Inside a thin steel gear cup, six screws pull the cup's boss against an output ring. A part is needed between their heads and the cup's floor. Measure from that floor, with the output ring on the plus side.
- Boss: 3 mm thick, 10 mm bore. Its solid part ends at 27 mm diameter; beyond that a 0.2 mm diaphragm bends at every turn and must not be touched.
- The output ring follows at +3, with a 10 H7 bore. Cup and ring must be centred on each other. The link's stub needs the bore from +9 on.
- Six M5 screws on 19 mm from 30°, heads 8.5 mm across and 5 high, 9 kN each.
- Three 2.5 mm pins on 15 mm from 60° are driven in from the plus side and must end at the floor.
- A turning hub lies at -8.4.
- 3,000 a year.

One plate can spread the load, centre the joint and stop the pins. It is C45, only squeezed, so it stays unhardened. It is turned from bar with spigot and seat in one chucking, which keeps them true to each other, then drilled.

The screw heads reach out to 13.75 mm radius, further than the boss's 13.5. So the plate is 29 mm across, and its edge toward the cup is rounded by 1 mm. The flat ends exactly with the boss and the diaphragm stays free.

At 2 mm thick it leaves 1.4 mm between the heads and the hub. Outside each 5.5 mm hole there is 2.25 mm of steel.

The spigot is 9.99 mm across and 6 long: 3 mm in the boss and 3 in the ring, clear of the stub. There are no holes at the pins, so they land on the plain face. A 7 mm bore runs through the middle.

The part in CadQuery (millimetres):

```python
"""Clamp plate. Its spigot centres the cup on the output ring, its face stops the spring pins, and its rounded edge leaves the diaphragm free. z = 0 is the face under the screw heads; the cup's floor lies at z = 2, and the output ring is on the plus side."""

import cadquery as cq

SMALL_EDGE = 0.3
SLIP = 0.01  # play of a centring spigot, off the shaft
CLEARANCE = {3: 3.4, 4: 4.5, 5: 5.5}
OUTPUT_BORE = 10  # size 17 output pilot, 10 H7
CUP_SCREW_PCD, CUP_SCREW_N, CUP_SCREW_D, CUP_SCREW_ANGLE = 19, 6, 5, 30
BOSS_D = 27
CLAMP_T, CLAMP_ROUND, CLAMP_SPIGOT_H = 2, 1, 6
CLAMP_D = BOSS_D + 2 * CLAMP_ROUND  # its flat ends with the cup's boss, and the screw heads bear wholly inside its rim
CLAMP_BORE = 7  # the centre stays open until the driven link closes it with an O-ring of its own

spigot_d = OUTPUT_BORE - SLIP
plate = (
    cq.Workplane("XY")
    .circle(CLAMP_D / 2)
    .extrude(CLAMP_T)
    .faces(">Z").edges().fillet(CLAMP_ROUND)
    .faces("<Z").edges().chamfer(SMALL_EDGE)
)
spigot = (
    cq.Workplane("XY")
    .circle(spigot_d / 2)
    .extrude(CLAMP_T + CLAMP_SPIGOT_H)
    .faces(">Z").edges().chamfer(SMALL_EDGE)
)

result = (
    plate.union(spigot)
    .faces(">Z").workplane(origin=(0, 0, 0))
    .hole(CLAMP_BORE)
    .polarArray(CUP_SCREW_PCD / 2, CUP_SCREW_ANGLE, 360, CUP_SCREW_N)
    .hole(CLEARANCE[CUP_SCREW_D])
)
```
